A height-adjustable bracket carries the chair on which a sack stands while it is filled. This is the bracket's lower plate. Positions count from the middle between its two guide bars.

- Two upright bars, 95 mm to either side, run in flanged plastic bushes that snap into 38 mm holes. Each bush pushes sideways with about 240 N.
- Side plates stand 260 mm apart, inside to inside, and must be joined rigidly.
- A screw jack stands 135 mm in front. The plate travels along its body, 110 mm in diameter. At assembly the jack's head also passes through: 100 mm square with corners rounded to 20 mm.
- A 38 mm square lug stands on the plate 290 mm in front, midway between the side plates. The chair's tilting cylinder pushes down on it with 1,870 N.
- A fixed cabinet wall is 42 mm behind.
- Dusty room. 20 a year.

The cylinder's push loads the plate most. It acts midway between side plates 260 mm apart, so the bending moment is at most 1,870 × 260 / 4 = 122 N·m. The strip between the plate's front edge and the jack's opening is 140 mm wide. In 12.7 mm S235 it carries this at 32 MPa. The same thickness gives the bushes a firm seat.

The jack's opening is a 140 mm circle. It leaves 15 mm round the 110 mm body, and 7.5 mm at the corners of the head, which measures 125 mm across them.

The plate runs from 345 mm in front of the bars to 32 mm behind them, which keeps it 10 mm off the cabinet. That leaves 13 mm of metal behind each bush hole and 16 mm beside it.

It is laser-cut, welded to side plates and lug, then painted with the bush holes masked so that the bushes still snap in.

CAD program (CadQuery, mm):

```python
"""Bracket floor. The front is toward -X; the origin is 15 mm behind the middle between the guide bars, on the plate's underside."""

import cadquery as cq

T13 = 12.7
BARS = [(-15, -95), (-15, 95)]
PIVOT_X = -445
BRACKET_FRONT = PIVOT_X + 85
PIN_LONG = 260
BRACKET_BACK = 17
GUIDE_BUSH = (32, 38, 22)
JACK_X = -150

result = (
    cq.Workplane("XY")
    .moveTo((BRACKET_FRONT + BRACKET_BACK) / 2, 0)
    .rect(BRACKET_BACK - BRACKET_FRONT, PIN_LONG)
    .extrude(T13)
    .cut(cq.Workplane("XY").pushPoints(BARS).circle(GUIDE_BUSH[1] / 2).extrude(T13))
    .cut(cq.Workplane("XY").moveTo(JACK_X, 0).circle(140 / 2).extrude(T13))
)
```
